Two identical nuts hold a gear cam and a brake hub on the ends of a hollow rotor shaft, against about 50 N of thrust at 4,040 rpm. The shaft ends carry an M14 x 0.5 thread 2.2 mm long. Each nut sits at the bottom of an 18 mm bore and bears on a shoulder round a 15 mm hole, so nothing can reach it from the side. At the cam, a wave washer of 15.4 x 17.6 mm also presses on its outer face with 9 N. They are undone for service; 3,000 a year.

The bore decides how this nut is turned. A hexagon or a hook spanner would need room round it, and there is 0.2 mm. So it is a plain ring, 17.6 across, with two slots in its outer face, 2 wide and 0.6 deep, for a tubular key. One pass of a cutter makes both.

With 17.6 outside, the nut still bears on more than 1 mm of shoulder round the 15 mm hole, and the wave washer rests on the other face. The nut is 2.5 thick, enough to cover the shaft's whole thread.

Fifty newtons is little for an M14 thread, so free-cutting steel is enough, turned and threaded from bar and blackened against rust. Threadlocker keeps it from working loose and still lets the key undo it.

The part in CadQuery (millimetres):

```python
"""Shaft nut."""

import cadquery as cq

BREAK = 0.2  # chamfer of small edges
SHAFT_NUT = (14, 17.6, 2.5)
NUT_SLOT_W, NUT_SLOT_DEPTH = 2, 0.6  # for a tubular key

thread, outside, width = SHAFT_NUT
nut = (
    cq.Workplane("XY")
    .circle(outside / 2)
    .extrude(width)
    .edges("%CIRCLE")
    .chamfer(BREAK)
    .faces(">Z")
    .workplane()
    .hole(thread)
    .faces(">Z")
    .workplane()
    .rect(2 * outside, NUT_SLOT_W)
    .cutBlind(-NUT_SLOT_DEPTH)
)

result = nut
```
